In a rope drive, this housing supports the free end of a motor's pulley and keeps two 0.8 mm ropes in their groove; it must go on from above when the ropes are already taut. Heights count from the gearhead's face, on the shaft's axis: the deck's top is at 2 mm, the pulley's 25 mm rim at 11.5 to 16.5, the heads of its two rope screws above that up to 18.8 and within 10.7 mm of the axis, the ropes at 14, leaving toward +x at y ±11, and an 8 x 16 x 5 bearing sits on the pulley's stub from 20.5 to 25.5. It fastens with M3 screws to the deck at x -20 and to a neighbouring block, which begins at x 15.7, at x 20 and height 19.3. The ropes pull with up to 172 N, two thirds of it on this bearing. Drives stand 34 mm apart, and 500 housings are needed a year.

Taut ropes and a close guard seem to exclude each other, so the rope ways are slots, 2 mm wide and open downward to the deck. The housing drops over the ropes and needs no threading.

Inside, a 25.7 mm bore leaves 0.35 mm round the pulley's rim. That is less than half the rope's thickness, so a slack rope can't climb out.

It is printed in PA12 with its bores upright. Printed bores come out a little small, so the bearing's seat is then bored to 16.03 mm, with room for glue. A 1.2 mm land with a 14 mm hole carries the bearing's outer ring.

The bearing takes some 115 N toward the ropes' side, high above the deck. One lug at the deck alone would let the housing tip, so a second lug at 19.3 mm ties its top to the block. The body is 31 mm wide, which leaves 3 mm between neighbouring drives.

The part in FreeCAD (millimetres):

```python
"""Pulley housing. Carries a pulley's outboard bearing, and keeps the ropes in their groove."""

import FreeCAD as App
import Part
from FreeCAD import Vector

DECK_T = 2
PULLEY_PITCH_D = 22
PULLEY_RIM_D = 25
PULLEY_GROOVE_W = 2
ROPE_H = 14
PULLEY_TOP = 25.5
OUTBOARD_D = 16
OUTBOARD_W = 5
OUTBOARD_SEAT_D = OUTBOARD_D + 0.03  # bored, with room for the glue
GUARD_GAP, GUARD_HALF, GUARD_ROOF, GUARD_SCREW_X, GUARD_LUG_R, GUARD_LUG_T = 0.35, 15.5, 19.3, 20, 4, 3  # no rope passes the gap over the flanges
GUARD_SEATS = [(-GUARD_SCREW_X, 0, DECK_T), (GUARD_SCREW_X, 0, GUARD_ROOF)]  # on the deck, and on the neighbouring block


def tongue(at, r, x_end, height):
    """A plate with a round end about a point, and a square end at x_end."""
    x, y, z = at
    tip = x + r if x > x_end else x - r
    arc = Part.Arc(Vector(x, y - r, z), Vector(tip, y, z), Vector(x, y + r, z)).toShape()
    sides = Part.makePolygon([
        Vector(x, y + r, z),
        Vector(x_end, y + r, z),
        Vector(x_end, y - r, z),
        Vector(x, y - r, z),
    ])
    return Part.Face(Part.Wire([arc] + sides.Edges)).extrude(Vector(0, 0, height))


def block(x, y, z):
    """A box between (from, to) on each axis."""
    return Part.makeBox(x[1] - x[0], y[1] - y[0], z[1] - z[0], Vector(x[0], y[0], z[0]))


def bore(at, way, d, depth):
    return Part.makeCylinder(d / 2, depth, Vector(*at), way)


def lead_in(at, way, d, size=0.4):
    """A 45 degree chamfer at the mouth of a bore."""
    return Part.makeCone(d / 2 + size, d / 2, size, Vector(*at), way)


Z = Vector(0, 0, 1)
DOWN = Vector(0, 0, -1)

housing = tongue((0, 0, DECK_T), GUARD_HALF, GUARD_HALF, GUARD_ROOF - DECK_T)
top = Part.makeCylinder(GUARD_HALF, PULLEY_TOP - GUARD_ROOF, Vector(0, 0, GUARD_ROOF))
lugs = [
    tongue(seat, GUARD_LUG_R, 0, GUARD_LUG_T).cut(bore(seat, Z, 3.4, GUARD_LUG_T))
    for seat in GUARD_SEATS
]
housing = housing.multiFuse([top] + lugs).removeSplitter()

cuts = [
    bore((0, 0, DECK_T), Z, PULLEY_RIM_D + 2 * GUARD_GAP, GUARD_ROOF - DECK_T),
    lead_in((0, 0, DECK_T), Z, PULLEY_RIM_D + 2 * GUARD_GAP, 0.6),
    bore((0, 0, PULLEY_TOP), DOWN, OUTBOARD_SEAT_D, OUTBOARD_W),
    lead_in((0, 0, PULLEY_TOP), DOWN, OUTBOARD_SEAT_D),
    bore((0, 0, GUARD_ROOF), Z, OUTBOARD_D - 2, OUTBOARD_W),
]
for y in (-PULLEY_PITCH_D / 2, PULLEY_PITCH_D / 2):
    # The rope's way is open downward from end to end, so that the housing goes on over the taut rope
    cuts.append(block((0, GUARD_HALF), (y - 1, y + 1), (DECK_T, ROPE_H + PULLEY_GROOVE_W / 2)))
for tool in cuts:
    housing = housing.cut(tool)

result = housing.removeSplitter()
Part.show(result)
```
